Parcels in a driverless van slide forward when it brakes, against a 2 mm aluminium bulkhead. Behind that sheet, on the nose side, two uprights must back it. They stand between two 40 mm square aluminium cross tubes, the lower with its top at 700 mm above the road, the upper with its underside at 1,678 mm, and the sheet lies against the tubes' rear faces. The bulkhead has a 620 mm wide service window in its middle, with press-in nuts 325 mm from the centre line; an air duct starts at 410 mm. The full 750 kg at 7.3 m/s² pushes with 5.5 kN, of which each upright takes about 2.2 kN along its length. Needed: 1,600 a year, in a nose that is open to the road below.

Each upright is a beam of 978 mm with a spread load: 2.2 kN x 978 / 8 = 270 N m. A 40 x 40 x 2 tube has a section modulus of 3,670 mm³, so the stress is 74 MPa. The bending peaks at mid-height, where 6063-T6 keeps its full strength. At the ends welding softens it to about 65 MPa, and the cross tubes resist their turning. Held quite rigid, they would carry 2.2 kN x 978 / 12 = 179 N m, or 49 MPa, which the softened metal still bears.

A depth of 40 mm equals that of the cross tubes, so the rear face comes flush and the sheet touches it along its whole height. The width also fits between the window's nuts and the duct.

The part has square ends and no holes. It is sawn to length and welded in, and the bulkhead is bonded to it, which spares a row of rivets in the cargo room.

The part in FreeCAD (millimetres):

```python
"""Bulkhead post. Two of them back the bulkhead against a load that slides forward."""

import FreeCAD as App
import Part
from FreeCAD import Vector

DECK = 660
POST = (40, 40, 2)
SILL_TOP = DECK + POST[0]
BOX_TOP = 1718

w, h, wall = POST
span = (SILL_TOP, BOX_TOP - POST[0])
length = span[1] - span[0]

outer = Part.makeBox(w, h, length, Vector(-w / 2, -h / 2, span[0]))
hollow = Part.makeBox(w - 2 * wall, h - 2 * wall, length, Vector(-w / 2 + wall, -h / 2 + wall, span[0]))

result = outer.cut(hollow)
Part.show(result)
```
